Four of these go into every machine, 240 a year. Each holds a spherical roller bearing's inner ring on the end of a pivot shaft.

Take the ring's outer face as the datum. The ring is 35 mm inside and 46 mm outside at that face, with a rubber seal just beyond. The shaft ends 1 mm below the face and has an M12 thread in its centre. An M12 screw with an 18 mm head pulls the washer down with 10 kN. A fixed housing lip surrounds it, 62 mm inside, from 0.5 to 6 mm above the datum.

The washer turns with the shaft through 75 degrees. Along the shaft it sees the operator's sideways push, about 100 N, and now and then the jolt of an end stop.

The washer must press on the inner ring and nothing else. Its hole lets it sit 0.75 mm off centre on the screw, so at the ring's own 46 mm it could overhang the seal by that much and rub it. It is therefore 43 mm outside. Even off centre it ends 0.75 mm inside the ring's edge, and centred it leaves 9.5 mm to the lip.

Because the shaft ends short, the washer bridges from the screw head to the ring and bends. With 10 kN over that gap, 6 mm of S355 sees 10,000 x 11.6/π over a section modulus of 177 mm³, about 210 MPa. An M12 screw can pull far harder than that, so it is set to a limited torque and secured with thread locker.

The hole is 13.5 mm. The piece is turned from bar, parted off and faced, which gives two parallel sides. A 1 mm chamfer breaks the outer edge, and zinc keeps off rust.

The model, in OpenSCAD:

```openscad
// End washer.

$fn = 96;

END_WASHER_D = 43;  // keeps off the bearing's seal, even off centre on its screw
END_WASHER_T = 6;
CLEAR_12 = 13.5;
CHAMFER = 1;

eps = 0.01;

difference() {
    union() {
        cylinder(d = END_WASHER_D, h = END_WASHER_T - CHAMFER);
        translate([0, 0, END_WASHER_T - CHAMFER])
            cylinder(d1 = END_WASHER_D, d2 = END_WASHER_D - 2 * CHAMFER, h = CHAMFER);
    }
    translate([0, 0, -eps])
        cylinder(d = CLEAR_12, h = END_WASHER_T + 2 * eps);
}
```
